- Side wall of a centrifugal blower's housing; it also holds the motor.
- Datum: the shaft's axis, x toward the outlet side, y up.
- Motor, IEC 71 B14: spigot 70 mm across and 2.5 mm high, four M6 threads on an 85 mm circle at 45°. It weighs 6 kg, centred about 100 mm behind the wall, and gives 1.88 N m.
- The spiral wall, 1.2 mm steel, is welded on edgewise. Its inner face passes x 157, y -146, x -135 and y 124, with a 122 mm radius at the upper left. The outlet leads upward between x 67 and 157.
- An outlet flange lies on top at y 223.8, a flat base below at y -160. Both are welded on.
- Room: x -152 to 174.
- Air pressure: up to 815 Pa.
- 600 a year.

The motor hangs from this wall alone. Its weight makes a moment of 59 N x 0.1 m = 5.9 N m, or about 50 N on each screw. That is little for the screws, but a thin wall would let the wheel tilt. I use 3 mm DC01, which is (3 / 1.2)³ = 15.6 times as stiff as the spiral's sheet. It is also thicker than the spigot is high, so the spigot doesn't stick out into the air.

The plate is flat, so laser cutting is all it needs before welding and zinc plating. The 70.3 mm hole centres the motor, and four 6.6 mm holes take its screws.

At the top and sides the outline lies 5 mm outside the spiral's inner face, with a 127 mm radius at the upper left. That leaves a ledge of 3.8 mm for the weld. The lower corners stay square, which gives a straight foot, 302 mm long, on the base. The neck beside the outlet reaches up to the flange and has a 10 mm radius at its root.

CAD program (CadQuery, mm):

```python
"""Scroll motor side."""

import cadquery as cq

SHEET = 1.2  # cabinets, base, roof and wall panels
THICK_SHEET = 2  # filter seats, stools and blower bases
PLATE = 3  # scroll sides, filter clamps, lifting pads and foot bearers
CLEAR = {3: 3.4, 4: 4.5, 5: 5.5, 6: 6.6, 12: 14}  # screw holes
PLINTH_H = 60
DECK_Z = 600
SCROLL = (157, 146, 135, 124)  # axis to the wrap: outlet side, bottom, far side, top
SCROLL_RADII = (144, 132, 122)
TONGUE_X = 67
TONGUE_R = 10
OUTLET_GAP = 7
SCROLL_MARGIN, AXIS_H = 5, 160
MOUNT_FREE = 25
MOUNT_SINK = 2
MOUNT_H = MOUNT_FREE - MOUNT_SINK
STOOL_H = 120
BLOWER_Z = PLINTH_H + SHEET + STOOL_H + MOUNT_H + THICK_SHEET + AXIS_H
OUTLET_H = DECK_Z - OUTLET_GAP - BLOWER_Z
MOTOR_BOLTS = 85
MOTOR_SPIGOT = 70
MOTOR_SPIGOT_PLAY = 0.3


def scroll_side():
    right, _, left, top = (size + SCROLL_MARGIN for size in SCROLL)
    neck, high = TONGUE_X - SCROLL_MARGIN, OUTLET_H - PLATE
    return (
        cq.Workplane("XY")
        .polyline([(-left, -AXIS_H), (right, -AXIS_H), (right, high), (neck, high), (neck, top), (-left, top)])
        .close()
        .extrude(PLATE)
        .edges(cq.selectors.NearestToPointSelector((-left, top, PLATE / 2)))
        .fillet(SCROLL_RADII[2] + SCROLL_MARGIN)
        .edges(cq.selectors.NearestToPointSelector((neck, top, PLATE / 2)))
        .fillet(TONGUE_R)
    )


result = (
    scroll_side()
    .faces(">Z")
    .workplane(origin=(0, 0, 0))
    .hole(MOTOR_SPIGOT + MOTOR_SPIGOT_PLAY)  # IEC 60072 flange FT85
    .faces(">Z")
    .workplane(origin=(0, 0, 0))
    .polarArray(MOTOR_BOLTS / 2, 45, 360, 4)
    .hole(CLEAR[6])
)
```
